A door lever must come back to level from 65 degrees up or down, and this spring does it. It sits round a fixed boss that is 22.9 mm across at its thickest. Along the axis there is 9.2 mm between the rose's seat and a plate that turns with the lever.

Straight above the axis stands a fixed lug, up to 3.8 mm wide, 16.5 to 20 mm out. In line with it, 23.2 to 25.7 mm out, is a 3.8 mm wide tab on the turning plate. The lug rises 8.5 mm from the seat, and the tab reaches to 1.2 mm from it. The spring has to hold the two in line and bring them back together whichever way the tab goes. The lever's weight pulls with 0.07 Nm; start at no less than 1.5 times that, and stay under 0.6 Nm at full turn so the handle feels light. Life is 200,000 openings, greased and indoors. Quantity: 400,000 a year.

Returning from both sides with one spring calls for a torsion coil whose two legs squeeze lug and tab together. Whichever way the tab turns, it carries one leg off while the other stays on the lug, and the coil winds tighter.

I use 1.6 mm spring steel wire, stress relieved and oiled, with four turns of 26.6 mm mean diameter. That gives 0.198 Nm per radian. Coiled 62 degrees short and wound up in fitting, it starts at 0.21 Nm and reaches 0.44 Nm at 65 degrees, at about 1,090 MPa in the wire.

Winding shrinks the inside from 25.0 to about 23.9 mm, still clear of the boss. The 1.8 mm pitch leaves gaps for the extra part-turn, and the coil fills 8.8 of the 9.2 mm. The legs stand 3.8 mm apart and lean 20 degrees toward the coil's middle, so they bear well in from the ends of lug and tab.

CAD program (CadQuery, mm):

```python
"""Return spring, drawn as fitted with the lever level; free, it has 3.83 turns of 27.8 mm mean diameter.

z is the lever's axis and y points up; z = 0 is the wire's middle at the turning plate's end, and the rose's seat is at z = 8.
"""

import math
import cadquery as cq

COIL_WIRE = 1.6
COIL_R = 13.3
COIL_TURNS = 4
COIL_PITCH = 1.8
COIL_BEND_R = 2.7
LEG_L, LEG_LEAN = 11, 20  # both legs lean toward the coil's middle, well in from the ends of lug and tab


def leg_point(side, out):
    """A point on a leg of the return spring, so far out from the coil; side 1 is the leg that starts further from the rose's seat."""
    lean = math.radians(side * LEG_LEAN)
    return cq.Vector(side * COIL_BEND_R, COIL_R + out * math.cos(lean), (side < 0) * COIL_TURNS * COIL_PITCH + out * math.sin(lean))


coil = (
    cq.Wire.makeHelix(COIL_PITCH, COIL_TURNS * COIL_PITCH, COIL_R)
    .rotate(cq.Vector(0, 0, 0), cq.Vector(0, 0, 1), 90)
    .Edges()[0]
)

# from the end of one leg, round the coil, to the end of the other
start, bend_in = leg_point(1, COIL_BEND_R + LEG_L), leg_point(1, COIL_BEND_R)
bend_out, end = leg_point(-1, COIL_BEND_R), leg_point(-1, COIL_BEND_R + LEG_L)
path = cq.Wire.assembleEdges(
    [
        cq.Edge.makeLine(start, bend_in),
        cq.Edge.makeTangentArc(bend_in, bend_in - start, coil.startPoint()),
        coil,
        cq.Edge.makeTangentArc(coil.endPoint(), cq.Vector(-1, 0, 0), bend_out),
        cq.Edge.makeLine(bend_out, end),
    ]
)

spring = (
    cq.Workplane(cq.Plane(origin=start, xDir=(1, 0, 0), normal=bend_in - start))
    .circle(COIL_WIRE / 2)
    .sweep(path, isFrenet=True, transition="transformed")
)

result = spring
```
